- Keeps the front of a wood fire lively by blowing a small jet of air straight back into the coals.
- Stands on the firebox floor (datum z 0), against the rear face of a sill duct (datum y 0), on the centreline. Both contacts are welded.
- The duct feeds it through a 12 mm hole at z 18.
- Firebricks leave a pocket 115 mm wide and 41 deep for it. The brick behind it rises to z 34, and the jet must pass over that brick.
- A flat plate will be welded over its open top.
- It may take less than 2 percent of the air from a 23 cm2 inlet.
- Coals and ash lie against it, and logs knock it.
- One per stove, 2,000 a year.

This is a small closed box, so I saw it from mild steel box tube, 50 by 30 with 3 mm walls and 55 mm long. The tube gives four walls without a bend or a seam, and 3 mm stands up to logs and embers. It fits the pocket with 11 mm to spare behind.

Two holes are drilled. The feed is 12 mm at z 18 in the front wall, in line with the duct's hole. The jet is 6 mm at z 48 in the rear wall. Its lower edge is at z 45, 11 mm above the brick, so the air reaches the coals.

The jet's area is 0.28 cm2, or 1.2 percent of the inlet. The feed has four times that area, so the jet hole sets the flow.

The part in CadQuery (millimetres):

```python
"""Pilot housing. The origin is the middle of its foot, 15 mm behind the duct's rear face; y points to the back."""

import cadquery as cq

T_DUCT = 3
PILOT_W, PILOT_D, PILOT_H = 50, 30, 55
FEED_D, FEED_Z, PILOT_JET_D, PILOT_JET_Z = 12, 18, 6, 48


def box_tube(width, depth, length, wall=T_DUCT):
    outer = (
        cq.Workplane("XY")
        .box(width, depth, length, centered=(True, True, False))
        .edges("|Z")
        .fillet(2 * wall)
    )
    bore = (
        cq.Workplane("XY")
        .box(width - 2 * wall, depth - 2 * wall, length, centered=(True, True, False))
        .edges("|Z")
        .fillet(wall)
    )
    return outer.cut(bore)


feed = cq.Workplane("XZ").center(0, FEED_Z).circle(FEED_D / 2).extrude(PILOT_D)
pilot_jet = cq.Workplane("XZ").center(0, PILOT_JET_Z).circle(PILOT_JET_D / 2).extrude(-PILOT_D)

housing = box_tube(PILOT_W, PILOT_D, PILOT_H).cut(feed).cut(pilot_jet)

result = housing
```
